- An encoder's shaft is bolted rigidly to a motor's shaft. This part keeps the encoder's body from turning, but lets it follow the shaft's run-out.
- Datum: shaft axis; angles seen from the rear.
- Encoder body, behind: 26 mm pilot; three M3 at radius 20.5, from -37.5° in steps of 120°. Three more bosses at radius 32, 6 mm across, from 90°, stand in the same plane and must stay free.
- Motor, in front: three M4 posts at radius 42.5, from 22.5° in steps of 120°, with 9 mm washers.
- Run-out 0.03 mm; sideways force at most 30 N.
- Turning stiffness at least 800 N m/rad; 12,000 counts a turn.
- The body must be adjustable by at least 6° each way.
- Room: radius 50.
- 20,000 a year, each flexing once a turn at 2000 rpm.

The plate must be soft sideways and stiff in turning, without play or wear. A flat spring with three curved legs does this in one piece. Hard 301 strip suits the endless small flexing, and a progressive die stamps it.

Each leg is 3 mm wide and runs round at radius 31 through 62°, about 34 mm of length, between the inner ring and its post. That path passes between the free bosses. At 0.3 mm thick I estimate 0.73 kN/mm sideways, so 0.03 mm of run-out costs 22 N. In turning I estimate 1100 N m/rad. A bearing drag of 0.01 N m then twists the body by 0.00001 rad, against 0.0005 rad for one count. Both stiffnesses are to be tested.

The outer pads have curved slots, 4.7 mm wide, that let the body turn 8° each way under its washers. The 26.2 mm bore centres the plate on the pilot. Corners are rounded to 1.2 mm, since sharp ones would start fatigue cracks.

CAD program (CadQuery, mm):

```python
"""Spring plate. Its curved legs follow the shaft's run-out at 0.7 kN/mm and hold 1100 N m/rad in turning.
The slots let the encoder's body turn 8 degrees each way."""

import math
import cadquery as cq

CORNER = 22.5  # angle of the first post
CLEARANCE = {3: 3.4, 4: 4.5}
POST_R = 42.5
SPRING_T, SPRING_RING, SPRING_PAD, SPRING_SWING = 0.3, 24.5, 11, 16
SPRING_LEG, SPRING_LEG_R, SPRING_LEG_FROM, SPRING_LEG_TO, SPRING_BLEND = 3, 31, 52, -10, 1.2  # angles from the leg's post
SPRING_SCREW_R, SPRING_SCREW_ANGLE = 20.5, CORNER - 60
HOUSING_HUB_D = 26


def polar(r, angle, across=0):
    """The point r out along the angle, and across to its left."""
    c, s = math.cos(math.radians(angle)), math.sin(math.radians(angle))
    return r * c - across * s, r * s + across * c


def circle_of(r, first, count):
    return [polar(r, first + 360 * k / count) for k in range(count)]


SPRING_SCREWS = circle_of(SPRING_SCREW_R, SPRING_SCREW_ANGLE, 3)


def arc_slot(r, first, last, width):
    inner, outer, middle = r - width / 2, r + width / 2, (first + last) / 2
    return (
        cq.Workplane("XY")
        .moveTo(*polar(inner, first))
        .threePointArc(polar(inner, middle), polar(inner, last))
        .threePointArc(polar(r, last, width / 2), polar(outer, last))
        .threePointArc(polar(outer, middle), polar(outer, first))
        .threePointArc(polar(r, first, -width / 2), polar(inner, first))
        .close()
        .extrude(SPRING_T)
    )


def spring_leg():  # out from the ring, round it, and out again to a post on +x
    half = SPRING_LEG / 2
    inner, outer = SPRING_LEG_R - half, SPRING_LEG_R + half
    middle = (SPRING_LEG_FROM + SPRING_LEG_TO) / 2
    bend = half * math.sqrt(0.5)
    return (
        cq.Workplane("XY")
        .moveTo(*polar(SPRING_SCREW_R, SPRING_LEG_FROM, half))
        .lineTo(*polar(SPRING_LEG_R, SPRING_LEG_FROM, half))
        .threePointArc(polar(SPRING_LEG_R + bend, SPRING_LEG_FROM, bend), polar(outer, SPRING_LEG_FROM))
        .threePointArc(polar(outer, middle), polar(math.sqrt(outer**2 - half**2), SPRING_LEG_TO, half))
        .lineTo(*polar(POST_R, SPRING_LEG_TO, half))
        .lineTo(*polar(POST_R, SPRING_LEG_TO, -half))
        .lineTo(*polar(SPRING_LEG_R, SPRING_LEG_TO, -half))
        .threePointArc(polar(SPRING_LEG_R - bend, SPRING_LEG_TO, -bend), polar(inner, SPRING_LEG_TO))
        .threePointArc(polar(inner, middle), polar(math.sqrt(inner**2 - half**2), SPRING_LEG_FROM, -half))
        .lineTo(*polar(SPRING_SCREW_R, SPRING_LEG_FROM, -half))
        .close()
        .extrude(SPRING_T)
    )


def is_corner(edge):
    """The legs' straight sides run smoothly into their bends at SPRING_LEG_R; their other ends are corners."""
    center = edge.Center()
    return abs(math.hypot(center.x, center.y) - SPRING_LEG_R) > 0.5


leg = spring_leg().union(arc_slot(POST_R, -SPRING_SWING / 2, SPRING_SWING / 2, SPRING_PAD))
plate = cq.Workplane("XY").circle(SPRING_RING).extrude(SPRING_T)
for k in range(3):
    plate = plate.union(leg.rotate((0, 0, 0), (0, 0, 1), CORNER + 120 * k))
plate = plate.faces("#Z").edges("|Z").filter(is_corner).fillet(SPRING_BLEND)

for k in range(3):
    post = CORNER + 120 * k
    plate = plate.cut(arc_slot(POST_R, post - SPRING_SWING / 2, post + SPRING_SWING / 2, CLEARANCE[4] + 0.2))
plate = plate.cut(cq.Workplane("XY").circle(HOUSING_HUB_D / 2 + 0.1).extrude(SPRING_T))
plate = plate.cut(cq.Workplane("XY").pushPoints(SPRING_SCREWS).circle(CLEARANCE[3] / 2).extrude(SPRING_T))

result = plate
```
